This wall closes the rear of a drone's electronics bay and carries two controls for the ground crew. It bears no flight load. Datum: middle of the opening at the lower plate; x across, z up.

- The plates are 120 mm apart. At the panel's back the side brackets leave 142.9 mm, and they close in behind it.
- The upper plate, 2 mm thick, has two slots of 16.5 × 2.5 mm at x = ±35.
- Two blocks behind the wall have M3 threads at x = ±35, z = 10.
- A stop button and a key switch, both M12 with 12 mm of thread, sit at x = ±46, z = 72.5.
- Cooling air passes a filter pad of 70 × 54 mm, glued behind the wall at x = 0, z = 72.5; at least 1,000 mm² of opening.
- A frame of soft closed-cell foam, 4 mm thick and 6 mm wide, is glued round the edge of the wall's back and squeezed against both plates and both brackets.
- The wall comes off for service with the upper plate in place.
- Spray and powder outside. 100 a year.

With no flight load to carry, the wall can be flat 2 mm ABS, laser-cut with every opening in one pass.

Two 16 mm tabs hook up into the upper plate's slots and end flush with its top. The foot then swings in, and two M3 screws hold it, so the plate never has to come off. The panel is 141.9 mm wide and 119.5 mm high, which leaves 0.5 mm at each side and at the top. The foam frame behind seals these gaps against spray and powder.

Seven upright slots of 4 × 44 mm at 9 mm pitch give about 1,200 mm² for the air, with 5 mm bars between them. The row is 58 mm wide, so the filter laps it by 6 mm at the sides and 5 mm above and below. The controls sit in 12.2 mm holes, and their nuts clear the filter.

The part in FreeCAD (millimetres):

```python
"""Tail panel, drawn flat: y is the brief's z, and the thickness runs outward from the back at z = 0."""

import math
import FreeCAD as App
import Part
from FreeCAD import Vector

CLEAR = {3: 3.4, 4: 4.5, 5: 5.5, 6: 6.6}  # ISO 273 medium clearance holes
ARMS = 6
FACE_R = (190, 237)  # centre to the face that carries an arm
FACE_W = 104
BELLY_Z = 395
PLATE_T, DECK_T = 2.5, 2  # bottom and top plate; the top one would buckle at five times full thrust
WALL_H = 120
FLOOR_Z = BELLY_Z + PLATE_T
PANEL_T, PANEL_INSET = 2, 1.5
TAB_W, TAB_PITCH, TAB_PLAY = 16, 70, 0.5  # a panel hooks into the top plate, and a screw under each tab holds its foot
PANEL_SCREW_Z = 10
VENT = (4, 44)  # slots of the cooling air
VENT_PITCH = 9
VENT_COUNT = 7
SWITCH_D = 12
SWITCH_X = 46
SWITCH_Z = 470


def by_arm(pair, k):
    return pair[k % 3 != 0]


AZIMUTHS = [App.Rotation(Vector(0, 0, 1), 360 / ARMS * k) for k in range(ARMS)]
FACES = [App.Placement(azimuth.multVec(Vector(by_arm(FACE_R, k), 0, 0)), azimuth) for k, azimuth in enumerate(AZIMUTHS)]


def panel_width(k):
    """Width of the panel between bracket k and the next."""
    following = (k + 1) % ARMS
    a = FACES[k].multVec(Vector(0, FACE_W / 2, 0))
    b = FACES[following].multVec(Vector(0, -FACE_W / 2, 0))
    way, depth = b - a, PANEL_INSET + PANEL_T
    flanks = [way.getAngle(AZIMUTHS[j].multVec(Vector(0, 1, 0))) for j in (k, following)]  # they close in behind the panel
    trims = [depth * math.tan(flank) + TAB_PLAY for flank in flanks]
    return round(way.Length - sum(trims), 1)


TAIL_PANEL = 1


def round_hole(d, x, y):
    return Part.makeCylinder(d / 2, PANEL_T + 2, Vector(x, y, -1))


def vent(x, y):
    r = VENT[0] / 2
    h = VENT[1] / 2 - r
    outline = Part.Wire([
        Part.LineSegment(Vector(x + r, y - h, -1), Vector(x + r, y + h, -1)).toShape(),
        Part.Arc(Vector(x + r, y + h, -1), Vector(x, y + h + r, -1), Vector(x - r, y + h, -1)).toShape(),
        Part.LineSegment(Vector(x - r, y + h, -1), Vector(x - r, y - h, -1)).toShape(),
        Part.Arc(Vector(x - r, y - h, -1), Vector(x, y - h - r, -1), Vector(x + r, y - h, -1)).toShape(),
    ])
    return Part.Face(outline).extrude(Vector(0, 0, PANEL_T + 2))


def panel(k):
    width = panel_width(k)
    piece = Part.makeBox(width, WALL_H - TAB_PLAY, PANEL_T, Vector(-width / 2, 0, 0))
    tab_xs = (-TAB_PITCH / 2, TAB_PITCH / 2)
    tabs = [Part.makeBox(TAB_W, WALL_H + DECK_T, PANEL_T, Vector(x - TAB_W / 2, 0, 0)) for x in tab_xs]
    piece = piece.multiFuse(tabs).removeSplitter()
    return piece.cut([round_hole(CLEAR[3], x, PANEL_SCREW_Z) for x in tab_xs])


SWITCH_SPOTS = [(side * SWITCH_X, SWITCH_Z - FLOOR_Z) for side in (1, -1)]

openings = [vent((i - (VENT_COUNT - 1) / 2) * VENT_PITCH, SWITCH_Z - FLOOR_Z) for i in range(VENT_COUNT)]
openings += [round_hole(SWITCH_D + 0.2, x, y) for x, y in SWITCH_SPOTS]

result = panel(TAIL_PANEL).cut(openings)
Part.show(result)
```
